- Joins the top of a drone's leaning fin to the end of its tailplane.
- Datum: the corner where both centre planes cross, at the leading edge. The legs stand 120° apart.
- Both have the same symmetrical section, 415 mm chord and 52 mm thick at the spar. Skins 0.8 thick start 35 mm from the corner on each leg.
- Each has a carbon spar, 25 mm across, 110 mm behind the leading edge, ending 8 mm from the corner. The fin's is glued; the tailplane's must slide, as its skins grow with heat.
- Leads of 4 mm pass round the corner, 172 mm behind the leading edge.
- A separate piece carries the section on from 325 mm aft.
- Load: about 100 N up or down from the tailplane. Outdoors.
- 80 a year.

The corner needs an outer shape, two spar sockets and a way for leads, at an odd angle. Printing in PA12 powder gives all of it in one piece; machined, it would have to be split, and a mould would need a core drawn out along each leg, which 80 a year don't repay.

Both legs are the same section, mitred at the corner, so the piece is symmetrical and serves left and right. Walls are 2.4 mm, or 1.5 in the spigots. Each leg ends in a spigot 15 long, set 0.9 mm down so that the skins lie flush.

The sockets are 25.4 in bore with 3.8 mm of wall, tied to both faces by an 8 mm web. A spar that ends 8 mm from the corner is held for 42 mm, which passes the bending on without relying on the skins' glue.

The bore is set by the tailplane's spar, which must slide. At 25.2 it would have 0.1 mm of room all round, and powder printing can leave a bore 0.3 too small: 24.9, which grips the spar. So both sockets are drawn at 25.4, 0.2 clear all round, and reamed to that after printing, with a 1 inch reamer. The fin's spar could do with less room, but thickened epoxy fills 0.2 well, and with both sockets alike the piece still serves left and right. The sockets meet at the corner, so the tailplane's spar is waxed, at its ends only, since ribs are glued to its middle, and the fin's is glued in all but its last 5 mm.

The rooms before and behind the web run right through from spigot to spigot. They pass the leads and let the powder out.

The part in build123d (millimetres):

```python
"""Elbow."""

import math
from build123d import *

BOND = 0.15
RIM_BEVEL = 0.02
SKIN = 0.8
EDGE = 1.8
EDGE_RAMP = 3.3
TAIL_FOIL = (0.05, 0.2, 0.44, 0.09)
TAIL_CHORD = 415
TAIL_FIXED = 325
FIN_LEAN = 30
ELBOW = 35
SPIGOT = 15
ELBOW_WALL = 2.4
TAIL_SPAR_X = 110
TAIL_SPAR_D = 25
FIT = 0.1
SLIDE = 0.2  # room round a spar; both sockets are reamed to size after printing


def steps(a, b, count):
    return [a + (b - a) * k / count for k in range(count + 1)]


def bezier(poles, t):
    return tuple((1 - t) ** 3 * a + 3 * t * (1 - t) ** 2 * b + 3 * t * t * (1 - t) * c + t ** 3 * d for a, b, c, d in zip(*poles))


def foil_poles(foil, chord, scale):
    nose, knee, flat, slope = foil
    return [(0, BOND), (0.1 * nose * chord, nose * scale), (knee * chord, EDGE + slope * (1 - knee) * scale), (flat * chord, EDGE + slope * (1 - flat) * scale)]


def foil_line(foil, lead, trail, side=1, scale=None):
    """One face of an aerofoil, from the trailing edge to the nose."""
    poles = foil_poles(foil, trail - lead, scale or trail - lead)
    curve = [(lead + u, side * v) for u, v in (bezier(poles, t) for t in steps(1, 0, 14))]
    return [[(trail + EDGE_RAMP, side * BOND), (trail, side * EDGE)], [(trail, side * EDGE), curve[0]], curve]


def tail_line(side):
    return lambda _: foil_line(TAIL_FOIL, 0, TAIL_CHORD, side)


def inset(line, x, side, depth, plate=0.0, rim=True):
    """The runs of line(x), moved inward by depth square to the surface, and so that a plate of that thickness fits."""
    runs = line(x)
    points, ahead, behind = ([r[0][0]] + [p for run in r for p in run[1:]] for r in (runs, line(x + 0.05), line(x - 0.05)))
    normals = [(side * (a[1] - b[1]) / math.dist(a, b), side * (b[0] - a[0]) / math.dist(a, b)) for a, b in zip(points, points[1:])]
    moved = []
    for k, p in enumerate(points):
        a, b = normals[max(k - 1, 0)], normals[min(k, len(normals) - 1)]
        size = math.hypot(a[0] + b[0], a[1] + b[1])
        n = ((a[0] + b[0]) / size, (a[1] + b[1]) / size)
        slope = sum((f - g) * m for f, g, m in zip(ahead[k], behind[k], n)) / 0.1
        d = (depth * math.hypot(1, slope) + plate / 2 * abs(slope)) * (2 / size if size < 1.9 else 1)
        moved.append((p[0] + d / n[0], p[1] + side * depth * RIM_BEVEL) if rim and k in (0, len(points) - 1) else (p[0] + d * n[0], p[1] + d * n[1]))
    starts = [sum(len(r) - 1 for r in runs[:k]) for k in range(len(runs))]
    return [moved[s:s + len(r)] for s, r in zip(starts, runs)]


def backward(runs):
    return [run[::-1] for run in runs[::-1]]


def closed(runs, put=lambda u, v: (u, v, 0)):
    """A closed wire through the runs: splines, with straight lines where they are short or don't meet."""
    edges = []
    for run, following in zip(runs, runs[1:] + runs[:1]):
        points = [Vector(put(*p)) for p in run]
        edges.append(Edge.make_line(*points) if len(run) == 2 else Edge.make_spline(points, parameters=list(range(len(run)))))
        if math.dist(run[-1], following[0]) > 1e-6:
            edges.append(Edge.make_line(points[-1], put(*following[0])))
    return Wire(edges)


def between(shape, axis, low, high):
    way = {"x": (1, 0, 0), "y": (0, 1, 0), "z": (0, 0, 1)}[axis]
    for at, keep in ((low, Keep.TOP), (high, Keep.BOTTOM)):
        if at is not None:
            shape = shape.split(Plane(Vector(way) * at, z_dir=way), keep)
    return shape


def foil_runs(lines, y, side, depth, thickness=0.0, relief=0.0):
    """One face of an aerofoil, depth under its surface; the relief sets its nose that much deeper."""
    runs, sunk = (inset(lines(side), y, side, d, thickness) for d in (depth, depth + relief))
    return [*runs[:2], runs[2][:-4] + sunk[2][-4:]]


def foil_face(lines, y, depth=0.0, thickness=0.0, end=None, deeper=0.0, relief=0.0):
    """An aerofoil's whole section, depth under its surface and deeper under the upper one, cut square at end."""
    upper, lower = (foil_runs(lines, y, side, depth + deeper * (side > 0), thickness, relief) for side in (1, -1))
    if end is None:
        return Face(closed(upper + backward(lower)))
    cut = [[(end, run[1][1] + (run[0][1] - run[1][1]) * (end - run[1][0]) / (run[0][0] - run[1][0])), run[1]] for run in (upper[1], lower[1])]
    return Face(closed([cut[0], upper[2], lower[2][::-1], cut[1][::-1]]))


def make_tail_rooms(end, wall):
    """What is hollow in a printed tail fitting: a room each side of the spar's socket, and the socket."""
    with BuildSketch() as rooms:
        add(foil_face(tail_line, 0, wall, 0, end - wall))
        with Locations((TAIL_SPAR_X, 0)):
            Rectangle(8, 80, mode=Mode.SUBTRACT)
            Circle(TAIL_SPAR_D / 2 + 4, mode=Mode.SUBTRACT)
            Circle(TAIL_SPAR_D / 2 + SLIDE)
    return rooms.sketch


def along_span(face, y0, y1):
    return Solid.extrude(Plane.XZ.offset(-y0) * face, (0, y1 - y0, 0))


def mitred(leg):
    """Two legs that meet at the tail's corner; y = 0 halves it."""
    half = between(leg.rotate(Axis.X, -(90 - FIN_LEAN) / 2), "y", 0, None)
    return [half, half.mirror(Plane.XZ)]


leg = along_span(foil_face(tail_line, 0, 0, 0, TAIL_FIXED), -40, ELBOW) + along_span(foil_face(tail_line, 0, SKIN + FIT, 0, TAIL_FIXED), ELBOW - 1, ELBOW + SPIGOT)
with BuildPart() as elbow:
    add(mitred(leg.cut(*(along_span(hollow, -50, 60) for hollow in make_tail_rooms(TAIL_FIXED, ELBOW_WALL).faces()))))

result = elbow.part
```
